- Carries one end of a belly roller that helps a pool robot over crests.
- Datum: the end of the roller, a PVC pipe of 20 mm outside and 16 mm inside diameter.
- It turns on a fixed 4 mm pin that reaches 6.1 mm into the pipe.
- The pin's shoulder, 7.2 mm across, stands 1.5 mm outside the pipe's end; the roller needs some end play there.
- Load: about 3 N, when the robot rests on one roller under water.
- The pipe must fill with water by itself.
- Chlorinated water with fine sand.
- 80,000 a year.

Made of PVC like the pipe, the hub can be solvent-cemented in, with no screw or snap. Its plug is 15.94 mm across for the 16 mm bore and tapers slightly inward.

A 1.2 mm flange stops it on the pipe's end and leaves 0.3 mm to the pin's shoulder. The bearing is an 8 mm barrel, 8 mm long, with a 4.3 mm bore: loose enough for sandy water, and 3 N on it is a trivial pressure. Three spokes, 1.6 mm thick, join barrel and rim, and the openings between them flood the pipe. It is injection moulded, with all faces drawn along the axis, so the mould needs no slide.

The model, in build123d:

```python
"""Roller hub. A bearing on three spokes, cemented into each end of a roller; z = 0 lies on the tube's end, and the tube floods through it."""

import math
from build123d import *

FINE_DRAFT = 0.6  # on ribs, bosses and bores
ROLLER_D = 20
ROLLER_WALL = 2
ROLLER_PIN_D, ROLLER_HUB_D, ROLLER_HUB_L, ROLLER_FLANGE = 4, 8, 8, 1.2


def tan(degrees):
    return math.tan(math.radians(degrees))


def outline(points, plane=Plane.XZ):
    """A flat face through points of a plane; for a revolve they are (radius, z)."""
    return Face(Wire.make_polygon([plane.from_local_coords(p) for p in points]))


def rounded_wire(x, y, half_x, half_y, z, r):
    wire = Wire.make_polygon([(x + a * half_x, y + b * half_y, z) for a, b in ((-1, -1), (1, -1), (1, 1), (-1, 1))])
    return wire.fillet_2d(r, wire.vertices()) if r else wire


def pad(x, y, half_x, half_y, z0, z1, r=0, draft=FINE_DRAFT):
    """A block with round corners that has its size at z0 and narrows toward z1."""
    less = abs(z1 - z0) * tan(draft)
    return Solid.make_loft([rounded_wire(x, y, half_x, half_y, z0, r), rounded_wire(x, y, half_x - less, half_y - less, z1, r and r - less)], ruled=True)


rim, hub, bore, end = ROLLER_D / 2 - ROLLER_WALL - 0.03, ROLLER_HUB_D / 2, ROLLER_PIN_D / 2 + 0.15, ROLLER_HUB_L - ROLLER_FLANGE
with BuildPart() as insert:
    revolve(outline([(rim - 1.5, -ROLLER_FLANGE), (rim + 1.5, -ROLLER_FLANGE), (rim + 1.5, 0), (rim, 0), (rim - 0.07, end - 0.5), (rim - 0.5, end), (rim - 1.35, end)]), Axis.Z)
    revolve(outline([(bore + 0.4, -ROLLER_FLANGE), (hub, -ROLLER_FLANGE), (hub - 0.1, end), (bore + 0.08, end), (bore, 0.4 - ROLLER_FLANGE)]), Axis.Z)
    with PolarLocations((rim + hub - 1.5) / 2, 3):
        add(pad(0, 0, (rim - hub) / 2, 0.8, -ROLLER_FLANGE, end - 1))

result = insert.part
```
